Each suction cup of a pane lifter floats on a sprung stem, so that four cups can settle on uneven glass. This part guides the stem.

Measure along the stem from the centre plane of the arm that carries it. The part sits on the flat side of a steel holder that runs from −29 to +31. The stem's axis is 17 mm off that flat. Stem: 19.9 mm, sliding 20 mm. In front, a 33 mm spring presses on the part, and needs at least 65 mm up to the cup's back at +103. Behind, a 24 mm washer stops the stem. A grooved pin, 6 × 10 mm, has to stand 3 mm into a keyway in the stem, 20 mm behind the centre plane.

The glass is at +158 and may load the stem sideways with 2.9 kN. 600 a year, outdoors.

Length is what guides a stem with its load so far in front. At 70 mm, from −35 to +35, the peak pressure in the bore is 2,900 / (20 × 70) + 6 × 2,900 × 158 / (20 × 70²) = 30 MPa. At 50 mm long it would be 58 MPa. The front end leaves the spring 68 mm.

The outside is 34 mm. Its radius of 17 mm just touches the holder's flat, where it is welded along both sides, and its end face seats the whole 33 mm spring.

It is turned from S355 bar. Welding pulls the bore, so it is reamed to 20 mm afterwards, then plated. A 6 mm cross hole, 15 mm from the rear end, takes the pin. The wall is 7 mm, so a 10 mm pin set flush stands 3 mm into the keyway. The edges at both ends have a 0.5 mm chamfer.

The model, in CadQuery:

```python
"""Stem boss. z = 0 is its rear end, 35 behind the arm's centre plane, and z runs forward; the holder's flat is at y = -17.
STEM_BOSS gives both ends on a scale that has the arm's centre plane at 472."""

import cadquery as cq

STEM_BOSS = (437, 507)
STEM_D = 20
STEM_BOSS_D = 34
STEM_KEY_D = 6
STEM_KEY_X = 15


def ring(outside, bore, length, edge=0.5):
    """A turned ring on z = 0 with its edges chamfered."""
    part = cq.Workplane("XY").circle(outside / 2).circle(bore / 2).extrude(length)
    if edge:
        part = part.edges("%CIRCLE").chamfer(edge)
    return part


key_hole = (
    cq.Workplane("XZ", origin=(0, STEM_BOSS_D / 2, STEM_KEY_X))
    .circle(STEM_KEY_D / 2)
    .extrude(STEM_BOSS_D / 2)
)

result = ring(STEM_BOSS_D, STEM_D, STEM_BOSS[1] - STEM_BOSS[0]).cut(key_hole)
```
